- A side ring that keeps a 20 wide toothed belt on its pulley; one on each side.
- Pulley: 30 teeth, 5M, tooth tips at 46.6 diameter, toothed face 21 wide. The belt's back runs 1.5 above the tips.
- The ring sits on a turned seat of 40.6 diameter, against the toothed face. The seat's edge is then upset over the ring to 41.6 diameter.
- Runs at up to 2400 rpm in a closed, dry housing.
- Room: a fixed plate 2.5 from the toothed face on one side; hexagon pillars begin 29.9 from the axis.
- 600 a year.

The ring only has to stop the belt's edge from wandering, so a flat washer of 1 mm DC01 does it. Cut by laser it needs no tool, and zinc keeps the bare steel from rusting.

The outside diameter is 51 mm. Its rim stands 2.2 mm over the tooth tips and 0.7 mm over the belt's back, so the belt can't ride over it. It passes the pillars with 4.4 mm to spare.

The bore is 40.8 mm, which slides over the 40.6 mm seat and still leaves 0.4 mm all round under the upset edge. On the tight side, 1.5 mm remains between the ring and the fixed plate.

CAD program (build123d, mm):

```python
"""Driven flange."""

import math
from build123d import *

BELT_PITCH = 5
PITCH_LINE = 0.57
DRIVEN_TEETH = 30
FLANGE_T, FLANGE_RISE, FLANGE_SEAT = 1, 2.1, 3  # rim over the tooth tips, seat under them


def tip_d(teeth):
    return teeth * BELT_PITCH / math.pi - 2 * PITCH_LINE


def seat_d(teeth):
    return round(tip_d(teeth) - 2 * FLANGE_SEAT, 1)


def sleeve(outside, bore, length, lead_in=0):
    with BuildPart() as piece:
        with BuildSketch():
            Circle(outside / 2)
            Circle(bore / 2, mode=Mode.SUBTRACT)
        extrude(amount=length)
        if lead_in:
            chamfer(piece.edges().filter_by(GeomType.CIRCLE).group_by(SortBy.RADIUS)[-1], lead_in)
    return piece.part


def flange_diameters(teeth):
    return round(tip_d(teeth) + 2 * FLANGE_RISE), seat_d(teeth) + 0.2


teeth = DRIVEN_TEETH

result = sleeve(*flange_diameters(teeth), FLANGE_T)
```
